On the left of a weeder, this part joins a 600 N ground tool to its carrier and must let it break away rearward when the tool hits a stump; 60 are needed a year. From the inner edge of the tool's 100 mm wide beam, at mid-length on its top, two M12 bolts pass down into it 38 mm out and 150 mm to front and rear, and the carrier's flat upright plate has its outer face 92 mm out, from 87 to 232 mm up. At 129 and 199 mm up, the carrier holds two bolts in 18 mm sleeves 150 mm forward and has rearward-open slots for two M12 bolts 150 mm to the rear; an M5 shear bolt joins both at 164 mm, an M12 x 1 sensor watches the carrier 160 mm to the rear, 167 mm up, and a tree may press inward with 8.1 kN, as low as the tool's sole, 333 mm below the beam's top.

One bent plate avoids a weld where the load turns the corner. It is 10 mm S700MC, 350 mm wide, with a 100 mm foot on the beam and a 232 mm upright against the carrier. The 25 mm inner radius is the least that this steel allows in that thickness, and leaves the foot flat under its bolts.

The worst bending is at the carrier's lower edge, 420 mm above the lowest push: 8.1 kN x 420 mm on 350 x 10² / 6 = 5,830 mm³ is 583 MPa. A leg of S355 would start to yield at 4.9 kN. S700MC bears at least 680 MPa in this thickness, so the leg holds up to 9.4 kN.

For the break-away, the two front holes are slots, 19 mm wide and open forward, so the carrier's sleeved bolts run out as the leg moves back. They rise 15 degrees toward their mouths, so that the strike's moment doesn't jam them. The rear bolts sit in plain 13.5 mm holes and leave with the leg.

The outline is laser-cut. The bolt holes and the sensor's thread are drilled and tapped after bending, and the leg is powder coated.

The part in build123d (millimetres):

```python
"""Left holder leg, drawn as the right one and then mirrored.

In the finished part x = 0 is the upright's outer face, 102 mm out from the beam's inner edge, and x runs inward;
y runs forward from the beam's mid-length, and z up from its top.
"""

from math import cos, hypot, radians, sin
from build123d import *

X, Y, Z = Vector(1, 0, 0), Vector(0, 1, 0), Vector(0, 0, 1)
SIDES = (1, -1)  # right, left
CLEAR = {3: 3.4, 4: 4.5, 5: 5.5, 6: 6.6, 8: 9, 10: 11, 12: 13.5, 16: 17.5, 20: 20.5, 22: 22.5}  # holes for screws
HOLDER_X, HOLDER_WEB_T, HOLDER_L, HOLDER_Z = 1054, 10, 350, (420, 565)
HOLDER_BOLT_Y, HOLDER_BOLT_Z, LEG_T, LEG_R = 150, (462, 532), 10, 25  # S700MC is bent to 2.5 times its thickness at the least
HOLDER_SLOT_RISE = 15
HOLDER_SLEEVE_D = 18
SHEAR_BOLT_Z, BREAK_SENSOR_AT = sum(HOLDER_BOLT_Z) / 2, (-160, 500)
APP_X = 972
DECK_T = 25
DECK_Z = 208
DECK_TOP = DECK_Z + DECK_T
SPAR = 100
SPAR_TOP = DECK_TOP + SPAR
SPAR_BOLT_U = 38


def outline(points):
    """A closed outline; a third number rounds that corner."""
    with BuildSketch() as sketch:
        Polygon(*[p[:2] for p in points], align=None)
        for radius in sorted({p[2] for p in points if len(p) > 2 and p[2]}):
            spots = [p[:2] for p in points if p[2:] == (radius,)]
            fillet([v for v in sketch.vertices() if any(hypot(v.X - x, v.Y - y) < 1e-4 for x, y in spots)], radius)
    return sketch.sketch


def folded(points, t, r):
    """The section of a folded sheet: the points run along one face, and the metal lies to their left."""
    path = [Vector(*p[:2]) for p in points]
    ways = [(b - a).normalized() for a, b in zip(path, path[1:])]
    face, back = [], []
    for k, p in enumerate(path):
        before, after = ways[max(k - 1, 0)], ways[min(k, len(ways) - 1)]
        q = p + Z.cross(before + after) * t / (1 + before.dot(after))
        inner = points[k][2] if len(points[k]) > 2 else r
        turn = before.cross(after).Z
        radii = (0, 0) if abs(turn) < 1e-6 else (inner + t, inner) if turn > 0 else (inner, inner + t)
        face.append((p.X, p.Y, radii[0]))
        back.append((q.X, q.Y, radii[1]))
    return outline(face + back[::-1])


def slots(size, places):
    """Round-ended slots at (x, y, angle from upright)."""
    with BuildSketch() as sketch:
        with Locations(*[Location((x, y), 90 + angle) for x, y, angle in places]):
            SlotOverall(*size)
    return sketch.sketch


def across(section, start, end, mode=Mode.ADD):
    """Extrudes a (y, z) sketch along x."""
    extrude(Plane.YZ.offset(start) * section, end - start, dir=X, mode=mode)


def along(section, start, end, mode=Mode.ADD):
    """Extrudes an (x, z) sketch along y."""
    extrude(Plane.XZ.offset(-start) * section, end - start, dir=Y, mode=mode)


def boss(d, points, way, length, mode=Mode.ADD):
    with Locations(*[Plane(p, z_dir=way) for p in points]):
        Cylinder(d / 2, length, align=(Align.CENTER, Align.CENTER, Align.MIN), mode=mode)


def drill(d, points, way, depth):
    boss(d, points, way, depth, Mode.SUBTRACT)


def about(half):
    return -half, half


def polar(r, angle):
    return r * cos(radians(angle)), r * sin(radians(angle))


LEG_X = HOLDER_X + HOLDER_WEB_T + LEG_T


def holder_slots(end, zero):
    """Open to the front (1) or to the rear (-1), for two bolts in their sleeves."""
    width, (y, z) = HOLDER_SLEEVE_D + 1, polar(25, HOLDER_SLOT_RISE)
    return slots((50 + width, width), [(end * (HOLDER_BOLT_Y + y), high + z - zero, 90 + end * HOLDER_SLOT_RISE) for high in HOLDER_BOLT_Z])


side = -1

with BuildPart() as part:
    along(folded([(APP_X + 2 - LEG_X, 0), (0, 0), (0, HOLDER_Z[1] - SPAR_TOP)], LEG_T, LEG_R), *about(HOLDER_L / 2))
    drill(CLEAR[12], [(0, -HOLDER_BOLT_Y, z - SPAR_TOP) for z in HOLDER_BOLT_Z], -X, LEG_T)
    across(holder_slots(1, SPAR_TOP), -LEG_T, 0, Mode.SUBTRACT)
    drill(CLEAR[5], [(0, 0, SHEAR_BOLT_Z - SPAR_TOP)], -X, LEG_T)
    drill(12, [(0, BREAK_SENSOR_AT[0], BREAK_SENSOR_AT[1] - SPAR_TOP)], -X, LEG_T)
    drill(CLEAR[12], [(APP_X + SPAR_BOLT_U - LEG_X, s * HOLDER_BOLT_Y, 0) for s in SIDES], Z, LEG_T)
    if side < 0:
        mirror(about=Plane.YZ, mode=Mode.REPLACE)

result = part.part
```
